- Job: closes one side of a wrapping robot's battery bay and ties the front cross plate to the bulkhead. One stands on each side; 600 a year.
- Datum: front face of the front plate, underside of the floor. Y runs rearward, Z up.
- Joins, all in mild steel and ending at this part's inner face: floor, Z 0–10; front plate, Y 0–8, Z 10–247; bulkhead, Y 186–192, Z 10–247.
- The deck's top is at Z 257.
- A 200 mm road wheel begins at Y 198.
- M6 screws from outside hold a battery stop at Y 20 and 50, Z 18, and a rubber buffer at Y 133, Z 44.
- An M6 screw from outside holds the hood at Y 60, Z 225; there is no access behind it.
- Load: 4.4 kN along Y when the steering hits its stop.
- Dry warehouse. The chassis is painted as one.

The plate has to join three others squarely and put four screws in the right places. Laser-cut S235 does both: it welds well, and the cut edges set the battery bay's length.

I make it 192 × 257 mm. The edges then lie flush with the front plate, the bulkhead and the deck's top, and the rear edge stays 6 mm clear of the wheel.

Strength does not set the thickness: 4.4 kN over 8 × 257 mm is 2 MPa. The hood screw does. Nobody can hold a nut behind it, so its hole is tapped M6, and 8 mm gives eight turns of thread.

The other three holes are 6.6 mm clearance, because those screws pull on threads in the stop and the buffer. All holes go straight through, so the same plate serves the other side. Powder coating follows welding.

The part in build123d (millimetres):

```python
"""Side plate, drawn flat: x is the brief's Y - 298, y is its Z + 25, and z is the thickness."""

from build123d import *

CLEAR = {3: 3.4, 4: 4.5, 5: 5.5, 6: 6.6, 8: 9, 10: 11, 12: 13.5}  # clearance holes
GROUND = 25
PLATE = 8
FRONT_IN = -290
FRONT_OUT = FRONT_IN - PLATE
DECK_TOP = 282
BULKHEAD_Y = -106
STOP_SCREWS = (-278, -248)
STOP_SCREW_Z = 43
SIDE_BUFFER = (-165, 69)
HOOD_SIDE_SCREW = (-238, 250)


def holes(d, *points):
    with Locations(*points):
        Circle(d / 2, mode=Mode.SUBTRACT)


with BuildPart() as p:
    with BuildSketch():
        Polygon((FRONT_OUT, GROUND), (BULKHEAD_Y, GROUND), (BULKHEAD_Y, DECK_TOP), (FRONT_OUT, DECK_TOP), align=None)
        holes(CLEAR[6], *((y, STOP_SCREW_Z) for y in STOP_SCREWS), SIDE_BUFFER)
        holes(6, HOOD_SIDE_SCREW)
    extrude(amount=PLATE)

result = p.part
```
